Gas sticks of at most 1.4 kg, bracket included, hang on 41 mm strut channel by the foot under their regulator, and 3,000 brackets a year are needed to join the two. Taking the foot's face as datum, the foot is 21 mm across with two 10-32 threads, 8.5 mm deep and 12.7 mm apart across the run; the channel's face lies parallel to it, at most 43 mm below, with its 22.2 mm mouth running along or across the stick and a 5/16-18 bolt coming through its slotted back, and the fitter chooses whether the fixing point lies along the run or beside it. The stick's top is 107 mm above the foot, so on a wall its 14 N acts at no more than that lever, and working the valve twists the joint with up to 2 N·m, indoors at -40 to 70 °C.

Foot and channel need a light link that also stops the stick from turning. An aluminium extrusion gives a 5 mm thick Z and the ribs for its keys in one section, sawn into 31.75 mm lengths. The 19 cm³ would weigh about 100 g more in steel. The channel's face ends up 22.5 mm below the foot, well inside the 43 mm allowed.

Milling cuts each rib back to a key 21.8 mm square. It enters the 22.2 mm mouth either way round and turns only about 1° before it bears. There is one key on each face of the leg, and the 5/16-18 thread runs through both: 17 mm, over twice the bolt's diameter.

Four countersunk holes in a cross let the leg point along the stick or beside it. Counting only the 9 mm of width outside the countersinks, the stick's weight stresses the foot plate to at most 14 N x 109 mm / (9 x 5² / 6 mm³) = 41 MPa, low for 6063-T6.

The model, in OpenSCAD:

```openscad
// Bracket. z = 0 lies on the regulator's foot. The second pair of holes turns the stick across the strut.

$fn = 96;
eps = 0.01;

FOOT_SPAN = 12.7;
BRACKET_X = -17;
BRACKET_L = 76.5;
BRACKET_W = 31.75;
BRACKET_T = 5;
BRACKET_STEP = 17.5;
WEB_X = 14.5;
BRACKET_R = 0.5;
KEY_X = 41;
KEY_W = 21.8;
KEY_H = 6;
KEY_THREAD = 7.94;
LEG_MIDDLE = -BRACKET_STEP - BRACKET_T / 2;
BRACKET = [
    [BRACKET_X, 0],
    [BRACKET_X, -BRACKET_T],
    [WEB_X, -BRACKET_T],
    [WEB_X, -BRACKET_STEP - BRACKET_T],
    [BRACKET_X + BRACKET_L, -BRACKET_STEP - BRACKET_T],
    [BRACKET_X + BRACKET_L, -BRACKET_STEP],
    [WEB_X + BRACKET_T, -BRACKET_STEP],
    [WEB_X + BRACKET_T, 0]
];
FOOT_HOLE = 5.2;
FOOT_HEAD = 10;
HEAD_ANGLE = 82;

// Inner and outer corners are both rounded.
module section() {
    offset(r = -BRACKET_R)
        offset(r = 2 * BRACKET_R)
            offset(delta = -BRACKET_R)
                union() {
                    polygon(BRACKET);
                    translate([KEY_X, LEG_MIDDLE])
                        square([KEY_W, BRACKET_T + 2 * KEY_H], center = true);
                }
}

// Countersunk from below, with the head's rim at z = 0.
module foot_hole() {
    slope = tan(HEAD_ANGLE / 2);
    head_h = FOOT_HEAD / 2 / slope;
    translate([0, 0, -eps]) {
        cylinder(d = FOOT_HOLE, h = BRACKET_T + 2 * eps);
        cylinder(r1 = FOOT_HEAD / 2 + eps * slope, r2 = 0, h = head_h + eps);
    }
}

difference() {
    rotate([90, 0, 0])
        linear_extrude(BRACKET_W, center = true)
            section();

    translate([KEY_X, 0, LEG_MIDDLE]) {
        // The key is as long as it is wide, on both faces of the leg.
        for (end = [1, -1], side = [1, -1])
            translate([0, end * (BRACKET_W + KEY_W) / 2, side * (BRACKET_T / 2 + KEY_H)])
                cube([KEY_W + 2, BRACKET_W, 2 * KEY_H], center = true);
        cylinder(d = KEY_THREAD, h = BRACKET_T + 2 * KEY_H + 2 * eps, center = true);
    }

    for (angle = [0 : 90 : 270])
        rotate([0, 0, angle])
            translate([FOOT_SPAN / 2, 0, -BRACKET_T])
                foot_hole();
}
```
